When a servo is driven past its travel, this piece, carried by the output wheel 5.7 mm from its axis, must meet an aluminium shoulder and stop 4.6 N m. From the wheel's top face as zero, the shoulder reaches from 0.25 mm up to a ceiling at 2.95 mm, and outward from 5.05 mm radius, at the end of a track 2.4 mm wide; below the face, a hole of 2.2 mm goes 2.8 mm into the hardened wheel. It must not work loose under repeated knocks in grease, and 3,000 are needed a year.

The force is 4.6 / 0.0057 = 807 N, on a piece that must pass a 2.4 mm track. A plain round pin does it, cut from 100Cr6 wire, hardened and ground centreless to 2.21 mm, a light press in the 2.2 mm hole.

It stands out 1.8 mm at full diameter. The shoulder pushes about 1.03 mm above the wheel, so bending is 807 x 1.03 / 1.06 = 780 MPa, which hardened bearing steel bears and a soft pin would not. The aluminium sees 807 / (1.75 x 1.55) = 297 MPa, past its yield, so full-torque stops may dent it.

Above that, a nose tapers to 1.6 mm and ends 0.25 mm under the ceiling. If the press fit lets go, the pin can rise only that far and still has over 2.5 mm in its hole. A chamfer at the foot starts it straight.

CAD program (CadQuery, mm):

```python
"""Stop pin, nose up. Its foot is z = 0, at the bottom of the hole; the wheel's top face is at z = 2.8."""

import cadquery as cq

LIGHT_PRESS = 0.01
GEAR_EDGE = 0.1
STOP_PIN_D = 2.2
STOP_PIN_L = 4.6
STOP_NOSE_D, STOP_NOSE_L = 1.6, 0.9  # reaches to under the cover, so that the pin can't work out

result = (
    cq.Workplane("XZ")
    .polyline([
        (0, 0),
        (STOP_PIN_D / 2 - GEAR_EDGE, 0),
        ((STOP_PIN_D + LIGHT_PRESS) / 2, GEAR_EDGE),
        ((STOP_PIN_D + LIGHT_PRESS) / 2, STOP_PIN_L),
        (STOP_NOSE_D / 2, STOP_PIN_L + STOP_NOSE_L),
        (0, STOP_PIN_L + STOP_NOSE_L),
    ])
    .close()
    .revolve(360, (0, 0, 0), (0, 1, 0))
)
```
